A roll-out wafer carriage is latched at home by a swinging finger. I need the fixed part behind which the finger goes, and which holds the spring plunger that pushes it, and the carriage with it, back onto the home stop.

Take the middle of the support plate's front edge as datum, at half its 8 mm thickness. M4 threads, 10 mm deep, lie 15 and 28.5 mm left. The finger is 6 mm thick and its front face stands 9.6 mm forward. Shut, it reaches 9 mm left. Open, its left side is 6.5 mm right of the datum, and it then travels straight forward. Other carriage parts pass 7.5 mm above the datum, and a 2 mm fillet joins the finger's left side to them.

The plunger is M8 x 16 with a ball that projects 1.5 mm, 18 to 31 N. It belongs 2 mm left, with its ball pressed in 0.4 mm. The finger's left rear edge has a 3 mm chamfer. If the lever is left up to 7 degrees short of open, the hardened finger strikes this part with that chamfer and must slide off its edge. Clean room; 150 a year.

The plunger has to push rearward from in front of the finger, so the keeper reaches round it as an L. A block, 27 mm deep, is screwed to the plate's edge, and an arm runs right from it in front of the finger.

I mill it from 303 stainless steel. The hardened finger knocks and slides on the arm's corner, where plated aluminium would chip. With the lever more than 7 degrees short of open, the finger stops flat against the arm's front, and the lever has to be opened by hand.

The arm ends 6 mm right of the datum, 0.5 mm clear of the open finger. Its rear face stays 1.6 mm in front of the finger, and the block's inner wall 0.5 mm beside the shut finger's tip. At 15.8 mm thick, the arm holds nearly the whole 16 mm plunger in its thread, which is countersunk in front and lets the plunger be set from there.

The top lies 6.5 mm above the datum, 1 mm under the passing carriage. But a sharp top right edge on the arm comes within 0.2 mm of the fillet at the open finger's root, and the screws' 0.25 mm play in their holes can close that gap. So this edge has a 1 mm chamfer along its whole length, which leaves 0.5 mm. Two M4 screws with sunk heads go through the block; an M4 x 30 reaches 30 - 22.8 = 7.2 mm into the plate.

CAD program (build123d, mm):

```python
"""Latch keeper. X points right, Y to the rear and Z up; the brief's datum lies at (0, -99, 7)."""

from math import cos, radians, sin
from build123d import *

LATCH_SWING = 32
SUPPORT_Z = 195
DECK_Z = 203
RELIEF = 0.5
SUPPORT_L = 198
SUPPORT_T = DECK_Z - SUPPORT_Z
FRONT_Y = -94
LATCH_X = -5
LATCH_PLATE_T = 8
CAM_T = 6
CAM_GAP = 0.6
FINGER_X0 = 11.5
FINGER_L = 26
CAM_Y = FRONT_Y - LATCH_PLATE_T - CAM_GAP - CAM_T
KEEPER_X0, KEEPER_X1, KEEPER_Y, KEEPER_Z, KEEPER_H = -36, 6, -126, 192, 13.5
KEEPER_SCREWS, PLUNGER_X, PLUNGER_SINK_D, KEEPER_GAP = (-28.5, -15), -2, 9.5, 1.6
KEEPER_CHAMFER = 1
PITCH = {2: 0.4, 2.5: 0.45, 3: 0.5, 4: 0.7, 5: 0.8, 6: 1, 8: 1.25}
CLEARANCE = {2: 2.2, 2.5: 2.9, 3: 3.4, 4: 4.5, 5: 5.5}
COUNTERBORE = {3: 6, 4: 8, 5: 9.5}
M4_SINK = 4.2
Y = Vector(0, 1, 0)
Z = Vector(0, 0, 1)
CUT = Mode.SUBTRACT


def outline(corners):
    """A sketch through corners (u, v) or (u, v, radius)."""
    face = Face(Wire.make_polygon([c[:2] for c in corners]))
    for u, v, *r in corners:
        if r and r[0]:
            face = face.fillet_2d(r[0], [min(face.vertices(), key=lambda p: abs(p.X - u) + abs(p.Y - v))])
    return face


def prism(corners, start, end, way=Z, mode=Mode.ADD):
    """Extrudes a sketch of (x, y) along Z, of (x, z) along Y or of (y, z) along X."""
    plane = Plane.XY if way == Z else Plane.XZ if way == Y else Plane.YZ
    extrude(Pos(way * start) * (plane * outline(corners)), end - start, dir=way, mode=mode)


def rods(places, way, d, length, mode=Mode.ADD):
    with Locations(*[Plane(tuple(p), z_dir=way) for p in places]):
        Cylinder(d / 2, length, align=(Align.CENTER, Align.CENTER, Align.MIN), mode=mode)


def drill(places, way, d, depth):
    rods(places, way, d, depth, CUT)


def clear(places, way, size, depth, sink=0):
    """Clearance holes for a screw size, counterbored by sink."""
    drill(places, way, CLEARANCE[size], depth)
    if sink:
        drill(places, way, COUNTERBORE[size], sink)


def tap(places, way, size, depth, through=False):
    """Tapped holes; a blind one is drilled three pitches deeper."""
    drill(places, way, size, depth)
    if not through:
        drill(places, way, size - PITCH[size], depth + 3 * PITCH[size])


back, z = -SUPPORT_L / 2, SUPPORT_Z + SUPPORT_T / 2 - KEEPER_Z
wall = LATCH_X + FINGER_X0 * cos(radians(LATCH_SWING)) - FINGER_L * sin(radians(LATCH_SWING)) - RELIEF
with BuildPart() as keeper:
    prism([(KEEPER_X0, KEEPER_Y), (KEEPER_X1, KEEPER_Y), (KEEPER_X1, CAM_Y - KEEPER_GAP), (wall, CAM_Y - KEEPER_GAP), (wall, back),
           (KEEPER_X0, back)], 0, KEEPER_H)
    # The arm's top right edge clears the fillet at the open finger's root
    chamfer(keeper.edges().filter_by(Axis.Y).group_by(Axis.X)[-1].sort_by(Axis.Z)[-1], KEEPER_CHAMFER)
    clear([(x, KEEPER_Y, z) for x in KEEPER_SCREWS], Y, 4, back - KEEPER_Y, M4_SINK)
    tap([(PLUNGER_X, KEEPER_Y, z)], Y, 8, CAM_Y - KEEPER_Y, through=True)
    with Locations(Plane((PLUNGER_X, KEEPER_Y, z), z_dir=Y)):
        Cone(PLUNGER_SINK_D / 2, 0, PLUNGER_SINK_D / 2, align=(Align.CENTER, Align.CENTER, Align.MIN), mode=CUT)

result = keeper.part
```
